On a subsea arm, two pivots have an angle encoder facing the end of the shaft. The part wanted here holds that encoder and shields it from knocks; 24 are needed a year. The shafts are 35 and 40 mm in diameter and end flush with a flat aluminium face, in openings of up to 44 mm. A magnet sits in the shaft's end, level with that face. The encoder is a potted disc 36 mm in diameter and 6 mm high, with two M3 screws 26 mm apart, and must sit centred, 1 mm from the magnet. Its 5 mm lead leaves sideways. The encoder stands the full sea pressure by itself, so water may enter.

Because the encoder is potted, the hood needs no seal, only a true pocket and a thick roof. I turn it from 6061-T6, so pocket and seating face come out parallel, and anodise it.

The pocket is 7 mm deep, which leaves the 6 mm encoder 1 mm from the magnet without shims. It is 38 mm wide, 1 mm clear all round. A shallow recess, 48 mm across and 0.5 mm deep, keeps the hood off the turning shaft and the edge of its opening.

The hood is 16 mm high, so 9 mm of roof stands over the encoder, enough for blind M3 threads. Three M4 screws on a 58 mm circle hold it, outside the recess, with their heads sunk flush. That sets the outside diameter at 70 mm. A 7 mm slot in the seating face lets the lead out and the water drain.

The model, in build123d:

```python
"""Pivot hood."""

import math
from build123d import *

X, Y, Z = Vector(1, 0, 0), Vector(0, 1, 0), Vector(0, 0, 1)
CUT = Mode.SUBTRACT


def polar(radius, degrees, centre=(0, 0)):
    return centre[0] + radius * math.cos(math.radians(degrees)), centre[1] + radius * math.sin(math.radians(degrees))


def circle_of(count, diameter, first=0):
    return [polar(diameter / 2, first + 360 * k / count) for k in range(count)]


def grid(us, vs):
    return [(u, v) for u in us for v in vs]


PORT, MAIN_PORT = 11.11, 14.29  # 7/16-20 and 9/16-18 UNF, SAE J1926-1
PITCH = {3: 0.5, 4: 0.7, 5: 0.8, 6: 1, 8: 1.25, 10: 1.5, 12: 1.75, 16: 1.5, 18: 1.5, 22: 1.5, 24: 1.5, PORT: 1.27, MAIN_PORT: 1.411}
CLEARANCE = {3: 3.4, 4: 4.5, 5: 5.5, 6: 6.6, 8: 8.5, 10: 10.5}
CAP_HEAD = {3: 5.5, 4: 7, 5: 8.5, 6: 10, 8: 13, 10: 16}  # ISO 4762
ENCODER = 36
ENCODER_ROOM = 7
ENCODER_SCREWS = grid((0,), (-13, 13))
HOOD_D, HOOD_HIGH, HOOD_SCREWS = 70, 16, circle_of(3, 58, 60)


def outline(corners):
    """A face, anticlockwise through sharp corners (x, y) and round arcs (centre x, centre y, radius); a hollow arc has a negative radius."""
    rounds = [(Vector(c[0], c[1]), c[2] if len(c) > 2 else 0) for c in corners]
    straights = []
    for (a, ra), (b, rb) in zip(rounds, rounds[1:] + rounds[:1]):
        way = (b - a).normalized().rotate(Axis.Z, math.degrees(math.asin((ra - rb) / (b - a).length)))
        out = Vector(way.Y, -way.X)
        straights.append((a + out * ra, b + out * rb, way))
    with BuildSketch(mode=Mode.PRIVATE) as sketch:
        with BuildLine():
            for (start, end, way), (onward, _, _) in zip(straights, straights[1:] + straights[:1]):
                Line(start, end)
                if (onward - end).length > 1e-6:
                    TangentArc(end, onward, tangent=way)
        make_face()
    return sketch.sketch


def oblong(u0, u1, v0, v1, r=0):
    return outline([(u1 - r, v0 + r, r), (u1 - r, v1 - r, r), (u0 + r, v1 - r, r), (u0 + r, v0 + r, r)])


def along_z(sketch, start, end, mode=Mode.ADD):
    extrude(Plane.XY.offset(start) * sketch, end - start, dir=Z, mode=mode)


def half_section(profile):
    """(radius, z) round a turned piece, from its corners (diameter, z) or (diameter, z, chamfer)."""
    corners, points = [Vector(c[0] / 2, c[1]) for c in profile], []
    for k, corner in enumerate(corners):
        neighbours = corners[k - 1], corners[(k + 1) % len(corners)]
        points += [corner + (n - corner).normalized() * profile[k][2] for n in neighbours] if len(profile[k]) > 2 else [corner]
    return [(p.X, p.Y) for p in points]


def turned(profile, mode=Mode.ADD):
    return revolve(Plane.XZ * outline(half_section(profile)), Axis.Z, mode=mode)


def on(normal, level, spots, at=(0, 0)):
    """Places on the face that looks along normal and lies at that coordinate; spots are in the other two coordinates."""
    axis = [abs(v) for v in normal].index(1)
    return [Plane((*flat[:axis], level, *flat[axis:]), x_dir=Y if axis == 0 else X, z_dir=normal).location
            for flat in ((u + at[0], v + at[1]) for u, v in spots)]


def bore(places, steps):
    """Cuts a stepped hole of (diameter, depth) under each place."""
    cutter = turned([(0, -steps[-1][1]), *[(d, -depth) for d, depth in reversed(steps)], (0, -steps[0][1])], Mode.PRIVATE)
    add([place * cutter for place in places], mode=CUT)


def tap_drill(d):
    return round((d - PITCH[d]) * 10 + 0.01) / 10


def thread_steps(d, depth, start=0):
    return [(d, start), (d, depth), (tap_drill(d), depth), (tap_drill(d), depth + round(2 * PITCH[d], 1))]


def tapped(places, d, depth):
    bore(places, thread_steps(d, depth))


def counterbored(places, d, through, sunk):
    bore(places, [(CAP_HEAD[d] + 1, 0), (CAP_HEAD[d] + 1, sunk), (CLEARANCE[d], sunk), (CLEARANCE[d], through)])


PIVOT_HOOD = [(0, ENCODER_ROOM), (ENCODER + 2, ENCODER_ROOM), (ENCODER + 2, 0.5), (48, 0.5), (48, 0), (HOOD_D, 0, 0.4), (HOOD_D, HOOD_HIGH, 1), (0, HOOD_HIGH)]

with BuildPart() as part:
    turned(PIVOT_HOOD)
    along_z(oblong(0, HOOD_D, -3.5, 3.5), 0, ENCODER_ROOM, CUT)
    tapped(on(-Z, ENCODER_ROOM, ENCODER_SCREWS), 3, 5)
    counterbored(on(Z, HOOD_HIGH, HOOD_SCREWS), 4, HOOD_HIGH, 4)

result = part.part
```
